Please design the front of the solder-wire feeder. It closes the pocket of the pinch lever and holds the stop screw that sets the roller's gap.

Measure x from the left side of the feeder's body and z from the feed motor's axis. The body's front is 57 mm wide, from z −46 to 46, with M3 threads at x 3.5 and 53.5, z 21 and −15. The lever's pocket spans x 7 to 49 and is open below z −20. The lever pivots at z −27, and its front stands 6 mm behind the body's front. Its tail, x 36.5 to 45.5, hangs below the body to z −69, and the operator pushes it back with a finger to free the wire.

The stop screw, M4 × 10, meets the lever at x 12, z −35. A spring pushes the lever's tail forward with about 17 N at z −56. Operators handle this face all day. 300 a year.

The face is a 4 mm plate of 6061-T6, 57 × 92 mm, so it covers the body's front exactly. It is milled and anodised, as hands touch it daily.

Its thickness comes from the stop screw. The lever is 6 mm behind the plate; with 4 mm of plate, a 10 mm screw ends flush with the front and just touches the lever. With no wire in the feeder the spring works on a 29 mm arm and the screw on an 8 mm arm, so the screw carries 17 × 29 / 8, about 62 N. Nearly six turns of M4 thread hold that.

A notch 14 mm wide and 16 mm high, open at the bottom, bares the top of the lever's tail. Many fingertips are wider than that and don't go in; they push the tail below the plate, where 23 mm of it hang free. The notch is 2.5 mm wider than the tail on each side. Four M3 screws hold the plate outside the lever's pocket. The upper and lower front edges are bevelled 2 mm, so that the hand meets no sharp corner there. Hands rub on the two side edges and the notch's rim all day too, and square edges would scrape them, so these are broken by 0.5 mm along the front and across the bevels.

The model, in FreeCAD:

```python
"""Feeder face."""

import FreeCAD as App
import Part
from FreeCAD import Vector

CLEAR = {3: 3.4, 4: 4.5, 5: 5.5, 6: 6.6}
FEEDER_W = 57
FEEDER_D = 70
FEEDER_Z0 = -69
FEEDER_Z1 = 46
FEEDER_STEP = -46
FACE_T = 4
FACE_SCREWS = [Vector(x, -FEEDER_D, z) for x in (3.5, 53.5) for z in (21, -15)]
ROCKER_Y = -59
LEVER_X = 41
GAP_SCREW = Vector(12, ROCKER_Y - 5, -35)


def drilled(points, way, d, depth):
    """Round holes from points along way."""
    return [Part.makeCylinder(d / 2, depth, p, way) for p in points]


back, front = -FEEDER_D, -FEEDER_D - FACE_T
corners = [
    (back, FEEDER_STEP),
    (back, FEEDER_Z1),
    (front + 2, FEEDER_Z1),
    (front, FEEDER_Z1 - 2),
    (front, FEEDER_STEP + 2),
    (front + 2, FEEDER_STEP),
]
points = [Vector(0, y, z) for y, z in corners]
face = Part.Face(Part.makePolygon(points + points[:1])).extrude(Vector(FEEDER_W, 0, 0))

notch = Part.makeBox(14, FACE_T, -30 - FEEDER_Z0, Vector(LEVER_X - 7, front, FEEDER_Z0))
notch = notch.makeFillet(2.2, [e for e in notch.Edges if e.BoundBox.YLength > FACE_T / 2])
face = face.cut(notch)

# Hands rub on the sides and the notch's rim: all front edges but the bevels' own are broken
rubbed = [
    e for e in face.Edges
    if e.CenterOfMass.y < front + 1.5 and abs(abs(e.CenterOfMass.z) - (FEEDER_Z1 - 2)) > 0.1
]
face = face.makeChamfer(0.5, rubbed)

holes = drilled(FACE_SCREWS, Vector(0, -1, 0), CLEAR[3], FACE_T)
holes += drilled([Vector(GAP_SCREW.x, back, GAP_SCREW.z)], Vector(0, -1, 0), 4, FACE_T)
face = face.cut(holes)

result = face
Part.show(result)
```
